Two of these hold an underwater gripper's 32 mm tube under a vehicle, 70 mm apart, so 300 are needed a year. Taking the tube's axis as datum, the flat keel plate lies 23 mm above it and offers M4 threads 25 mm to each side; the plate is reached through a window in the shell, 64 mm wide and 14 mm along the tube. A 50 N load in the jaws, 289 mm ahead of the front one, pulls that one down with 256 N and pushes the rear one up with 206 N, and the tube must be free to slide and turn for setting, then stay put, in sea water.

Setting and then holding a smooth tube suggests a split ring. It is milled from 12 mm 6061-T6 plate, which fits the 14 mm window, then bored, slit, drilled on edge and anodised. A 32 mm bore would have no play on the 32 mm tube, and anodising would tighten it further, so the tube would not be free to slide and turn. The bore is therefore 32.1 mm, measured after anodising; the slit closes by 0.3 mm to grip.

The 3.4 mm slit is at the bottom, away from the mounting face. One M4 screw draws its two lugs together; the far lug is threaded, so no loose nut is needed. The ring is about 3.5 mm thick at the sides, thin enough to close on the tube. Even so, 256 N on two walls of 3.5 × 12 mm is only 3 MPa.

Above the tube 7 mm of metal runs out into two ears, 61 mm wide overall, that bear flat on the keel. The ears are 10 mm deep and take the M4 screws from below, so the gripper unbolts without opening the vehicle.

The model, in build123d:

```python
"""Barrel clamp. The tube's axis is z; the keel plate lies toward +y."""

import math
from collections import namedtuple
from functools import cache
from build123d import *

BELLY_Z = 90
WALL = 3
GRIP_Z = 70
BARREL_D = 32
CLAMP_PLAY = 0.1  # of the bore on the tube, after anodising; the slit closes to take it up
CLAMP_T = 12
CLAMP_SCREW_X = 25
PITCH = {2.5: 0.45, 3: 0.5, 4: 0.7, 5: 0.8, 6: 1, 8: 1.25}
CLEAR = {2.5: 2.9, 3: 3.4, 4: 4.5, 5: 5.5, 6: 6.6, 8: 9}
HEADS = {"ISO4762": {2.5: (4.5, 2.5, 2), 3: (5.5, 3, 2.5), 4: (7, 4, 3), 5: (8.5, 5, 4)},
         "ISO7380": {3: (5.7, 1.65, 2), 4: (7.6, 2.2, 2.5), 5: (9.5, 2.75, 3), 6: (10.5, 3.3, 4)},
         "ISO10642": {3: (6.72, 1.86, 2), 4: (8.96, 2.48, 2.5), 5: (11.2, 3.1, 3)}}
UP = (0, 0, 1)
RIGHT = (1, 0, 0)
LEFT = (-1, 0, 0)
SIDES = (-1, 1)
Bore = namedtuple("Bore", "at along d depth tap tap_depth pitch sink ream", defaults=(0, 0, 0, 0, False))


def passing(at, along, m, depth, sunk=False):
    """Clearance hole for a screw, countersunk for ISO 10642."""
    return Bore(at, along, CLEAR[m], depth, sink=HEADS["ISO10642"][m][0] if sunk else 0)


def tapped(at, along, m, depth, through=False, pitch=0):
    pitch = pitch or PITCH[m]
    return Bore(at, along, round(m - pitch, 2), depth if through else depth + 3 * pitch, m, depth, pitch)


def drill(bores):
    """Cuts the holes from the part that is being built; threads are plain, at the major diameter."""
    tools = []
    for b in bores:
        mouth = b.sink or b.tap or b.d
        step = [(b.d / 2, (b.sink - b.d) / 2)] if b.sink else [(b.tap / 2, b.tap_depth), (b.d / 2, b.tap_depth)] if 0 < b.tap_depth < b.depth else []
        last = b.d if step else mouth
        points = [(0, -0.6), (mouth / 2, -0.6), *([(mouth / 2, 0)] if b.sink else []), *step, (last / 2, b.depth), (0, b.depth)]
        tools.append(Solid.revolve(Face(Wire.make_polygon([(r, 0, z) for r, z in points])), 360, Axis.Z).moved(Plane(b.at, z_dir=b.along).location))
    add(tools, mode=Mode.SUBTRACT)


def rounded(points, radius):
    """Flat outline with round corners; a point's third number is its own radius."""
    ends = []
    for k, p in enumerate(points):
        here, before, after = (Vector(*q[:2]) for q in (p, points[k - 1], points[(k + 1) % len(points)]))
        a, b = (before - here).normalized(), (after - here).normalized()
        half = math.radians(a.get_angle(b)) / 2
        reach = min((p[2] if len(p) > 2 else radius) / math.tan(half), 0.49 * (before - here).length, 0.49 * (after - here).length)
        crown = here + (a + b).normalized() * reach * (1 - math.sin(half)) / math.cos(half) if reach > 0.05 else None
        ends.append((here + a * reach, crown, here + b * reach) if crown else (here, None, here))
    arcs = [Edge.make_three_point_arc(*e) for e in ends if e[1]]
    return Face(Wire([*arcs, *(Edge.make_line(ends[k - 1][2], e[0]) for k, e in enumerate(ends))]))


def mirrored(half):
    """Corners of a symmetric plate from those of its +x half."""
    return [*half, *((-p[0], *p[1:]) for p in reversed(half) if p[0])]


def plate(face, thickness, holes):
    """A piece that is cut from plate and then drilled."""
    with BuildPart() as piece:
        extrude(face, thickness, dir=UP)
        drill(holes)
    return piece.part


CLAMP_H, CLAMP_EAR, CLAMP_RING, CLAMP_SLIT, CLAMP_LUG, PINCH_Z = BELLY_Z + WALL - GRIP_Z, 10, 20, 3.4, 10, -24
CLAMP_HOLES = [*(passing((side * CLAMP_SCREW_X, CLAMP_H - CLAMP_EAR, CLAMP_T / 2), (0, 1, 0), 4, CLAMP_EAR) for side in SIDES),
               passing((CLAMP_LUG, PINCH_Z, CLAMP_T / 2), LEFT, 4, CLAMP_LUG), tapped((-CLAMP_LUG, PINCH_Z, CLAMP_T / 2), RIGHT, 4, CLAMP_LUG, through=True)]


def clamp_outline():
    wide, under = CLAMP_SCREW_X + 5.5, CLAMP_H - CLAMP_EAR
    with BuildSketch() as collar:
        add(rounded(mirrored([(CLAMP_LUG, PINCH_Z - 5), (CLAMP_LUG, -18.5, 2.2), (CLAMP_RING, -11, 14), (CLAMP_RING - 1, under, 2.2), (wide, under), (wide, CLAMP_H)]), 1.5))
        Circle((BARREL_D + CLAMP_PLAY) / 2, mode=Mode.SUBTRACT)
        with Locations((0, PINCH_Z)):
            Rectangle(CLAMP_SLIT, BARREL_D, mode=Mode.SUBTRACT)
    return collar.sketch.face()


@cache
def make_barrel_clamp():
    return plate(clamp_outline(), CLAMP_T, CLAMP_HOLES)


result = make_barrel_clamp()
```
